Near the stern of a polypropylene workboat, a transverse frame on each side stiffens the hull between a lengthwise girder and the deck. Heights are from the keel and widths from the centreline. The girder's outer face is at 305 mm and its top at 440. The bottom plating rises from 276 high at the girder to 465 at 1,035 out. A narrow strake leads on to 531 high at 1,067, and from there the side runs almost upright to the deck's underside at 1,145. A deck beam, 105 deep, ends at 960 out and must be joined to the frame. Bilge water has to pass. The frame supports 460 mm of hull length against 5 kPa of sea pressure. Twelve a year, two to a boat.

Polypropylene plate, 25 mm thick and routed to shape, welds to everything round it. The piece is an L: a floor over the bottom and a web up the side. The web's inner edge stands at 960 to meet the deck beam, which leaves about 107 mm of width.

The floor's height needs thought. Level with the girder at 440, it would run out into the rising bottom at about 938, and floor and web would part. I raise it to 500, so 54 mm remains under the inner corner, which has a 10 mm radius.

The load is 0.005 x 460 = 2.3 N/mm over 730 mm. Treated as a simple beam without help from the plating, the shallow outer part of the floor reaches about 5 MPa. The plating welded along it lowers that.

A 50 mm limber hole lies 80 mm out from the girder, where the floor is still deep. Alone it would be too high: its lower edge is at 330, 54 mm above the lowest corner at the girder, and about a litre of water would stay aft of the frame. So that corner of the floor is cut away to a radius of 50 mm, and water also passes over the weld between girder and bottom. This leaves 37 mm of plate between the two openings, and 114 mm of height for the weld to the girder.

CAD program (OpenSCAD, mm):

```openscad
// Engine frame D.

$fn = 96;

PLATE = 25;  // shell, house, deck and frames
FAR = 12000;  // beyond the boat
LAND = 30;  // straight between two rolls
KNUCKLE = 1048;  // top of the fender, where the sides begin to lean in
SHOULDER = [640, 1500, KNUCKLE];
SHOULDER_ANGLE = 20;
SIDE_AFT = [[8030, 15.9], [22970, 4.7], [38580, 4.7]];
HOUSE_RAKE = 35;  // of the upper side's straight lines
UPPER_AFT = [[5630, 18.7], [14280, 6.1], [28090, 5.3]];
MIDSHIP = 5300;
DEADRISE = 14.5;
BOTTOM_AFT = [[19800, 4.9]];
CHINE = [1173, MIDSHIP, 371];
STRAKE_ANGLE = 64;
STRAKE_AFT = [[23700, 6.7]];
ROOF = 2175;
DECK = 1170;
UNDER_DECK = DECK - PLATE;
ENGINE_FRAMES = [6420, 7000, 8100];
FLAT = 440;
WELL_HALF = 280;
GIRDER_OUT = WELL_HALF + PLATE;
ENGINE_WEB = 960;
STEPS = 200;  // points along each roll
eps = 0.01;

HEADING = [sin(SHOULDER_ANGLE), cos(SHOULDER_ANGLE), 0];
UPRIGHT = [0, 0, 1];
RAKED = [0, tan(HOUSE_RAKE), 1];
ATHWART = [1, 0, tan(DEADRISE)];
BILGE = [1, 0, tan(STRAKE_ANGLE)];

// A plane that rolls away as it goes aft: its outward normal, a start, the way of its straight lines, and its [radius, degrees].
SIDE = [cross(HEADING, UPRIGHT), SHOULDER, UPRIGHT, SIDE_AFT];
UPPER = [cross(HEADING, RAKED), SHOULDER, RAKED, UPPER_AFT];
STRAKE = [[tan(STRAKE_ANGLE), 0, -1], CHINE, BILGE, STRAKE_AFT];
BOTTOM = [[tan(DEADRISE), 0, -1], [0, MIDSHIP, PLATE], ATHWART, BOTTOM_AFT];

function unit(v) = v / norm(v);

// The section of a roll: x the way that it goes, y out.
function roll_section(turns, k = 0, start = [0, 0], angle = 0) =
    let (way = [cos(angle), -sin(angle)])
    k == len(turns) ? [start, start + FAR * way] :
    let (
        radius = turns[k][0],
        turn = turns[k][1],
        touch = start + LAND * way,
        arc = [for (i = [0 : STEPS])
            let (a = angle + turn * i / STEPS)
            touch + radius * [sin(a) - sin(angle), cos(a) - cos(angle)]]
    )
    concat(
        [start],
        [for (i = [0 : STEPS - 1]) arc[i]],
        roll_section(turns, k + 1, arc[STEPS], angle + turn)
    );

// How far out a roll lies at a station and a height.
function breadth(roll, y, z) =
    let (
        out = unit(roll[0]),
        ruling = roll[2],
        across = unit(cross(out, ruling)),
        run = across * sign(across[1])
    )
    lookup(y, [for (p = roll_section(roll[3]))
        let (
            q = roll[1] + p[0] * run + p[1] * out,
            r = q + ruling * (z - q[2]) / ruling[2]
        )
        [r[1], r[0]]]);

// All that lies inside a roll at a station, between two heights.
module within(roll, y, z0, z1, steps = 1) {
    polygon(concat(
        [[-FAR, z0]],
        [for (i = [0 : steps])
            let (z = z0 + (z1 - z0) * i / steps)
            [breadth(roll, y, z), z]],
        [[-FAR, z1]]
    ));
}

// The port half of the hull's section, up to the deck.
module station(y) {
    intersection() {
        within(SIDE, y, 0, KNUCKLE + eps);
        within(STRAKE, y, 0, KNUCKLE + eps);
        within(BOTTOM, y, 0, KNUCKLE + eps);
    }
    within(UPPER, y, KNUCKLE, DECK, 16);
}

y = ENGINE_FRAMES[2];
floor_z = FLAT + 60;
web = ENGINE_WEB;
hole = 145;
corner = 50;  // radius of the opening at the girder's foot
aft = y + PLATE;  // the face where the hull is the smaller
foot = (GIRDER_OUT - breadth(BOTTOM, aft, 0)) * tan(DEADRISE);

module opening() {
    offset(r = 10) offset(delta = -10)
        translate([0, floor_z]) square([web, ROOF - floor_z]);
}

translate([0, aft, 0])
rotate([90, 0, 0])
linear_extrude(PLATE)
difference() {
    intersection() {
        station(aft);
        translate([GIRDER_OUT, UNDER_DECK - FAR]) square(FAR);
    }
    opening();
    translate([GIRDER_OUT + 80, floor_z - hole]) circle(25);  // limber hole
    translate([GIRDER_OUT, foot]) circle(corner);  // lets the last water over the weld between girder and bottom
}
```
